Nine pistons of 27 mm, on a 104 mm circle, turn in a steel cylinder block of 148 mm, whose end needs a running and sealing face against a fixed, flat valve plate of hardened steel. Centred on the shaft axis, the block's end has nine ports, 12 mm wide and 25 degrees long, on the pistons' circle, and the valve plate is 148 mm across with slots of the same width on the same circle. The face runs at 1,800 rpm in mineral oil at -20 to 95 °C; four or five cylinders at a time hold 343 bar, springs add 1,800 N, the oil outside is almost without pressure, and the block, guided only by a short spline, must not tip on the plate; each pump has two such faces, which makes 3,000 a year.

The face must slide on hard steel, seal 343 bar and steady the block. Bronze CuSn12 runs well on steel, so a 3 mm ring of it is parted from tube and brazed to the block. Ports and grooves are milled after that, and the face is lapped flat.

The sealing band is 18 mm wide, with 3 mm beside each edge of the ports. Pressure falls across those edges, so the band acts as if 15 mm wide. Over half a turn that lifts on 15 x 163 = 2,450 mm². On average 4.5 pistons press down with 4.5 x 573 = 2,580 mm², so about 5% is left to keep the joint shut.

A band 4 mm wider would lift the block off. The footing is widened to 144 mm by separate pads instead. A groove 4 mm wide and 1 mm deep, with nine slots leading outward, drains the oil between band and pads, so the pads support without lifting.

The part in CadQuery (millimetres):

```python
"""Cylinder face."""

from math import cos, radians, sin
import cadquery as cq

PISTONS = 9
PITCH_R = 52
CYLINDER_X = 76
FACE_THICK = 3
KIDNEY_WIDTH = 12
PORT_ARC = 12
PISTON_ANGLES = [360 / PISTONS * k for k in range(PISTONS)]

FACE_BAND = KIDNEY_WIDTH + 6
PADS_D = 144
DRAIN_WIDTH = 4
DRAIN_DEPTH = 1
DRAIN_R = PITCH_R + (FACE_BAND + DRAIN_WIDTH) / 2
DRAIN_LENGTH = PADS_D / 2 - DRAIN_R + 1


def polar(r, angle):
    return r * cos(radians(angle)), r * sin(radians(angle))


face = (
    cq.Workplane("XY", origin=(0, 0, CYLINDER_X))
    .circle(PADS_D / 2)
    .circle(PITCH_R - FACE_BAND / 2)
    .extrude(FACE_THICK)
)

# slots along the pistons' circle
inner_r, outer_r = PITCH_R - KIDNEY_WIDTH / 2, PITCH_R + KIDNEY_WIDTH / 2
kidney = (
    cq.Workplane("XY", origin=(0, 0, CYLINDER_X - 1))
    .moveTo(*polar(outer_r, -PORT_ARC / 2))
    .threePointArc((outer_r, 0), polar(outer_r, PORT_ARC / 2))
    .tangentArcPoint(polar(inner_r, PORT_ARC / 2), relative=False)
    .threePointArc((inner_r, 0), polar(inner_r, -PORT_ARC / 2))
    .tangentArcPoint(polar(outer_r, -PORT_ARC / 2), relative=False)
    .close()
    .extrude(FACE_THICK + 2)
)
for angle in PISTON_ANGLES:
    face = face.cut(kidney.rotate((0, 0, 0), (0, 0, 1), angle))

drain = (
    cq.Workplane("XY", origin=(0, 0, CYLINDER_X))
    .circle(DRAIN_R + DRAIN_WIDTH / 2)
    .circle(DRAIN_R - DRAIN_WIDTH / 2)
    .extrude(DRAIN_DEPTH)
)
spokes = (
    cq.Workplane("XY", origin=(0, 0, CYLINDER_X))
    .polarArray(DRAIN_R + DRAIN_LENGTH / 2, 0, 360, PISTONS)
    .rect(DRAIN_LENGTH, DRAIN_WIDTH)
    .extrude(DRAIN_DEPTH)
)

result = face.cut(drain.union(spokes))
```
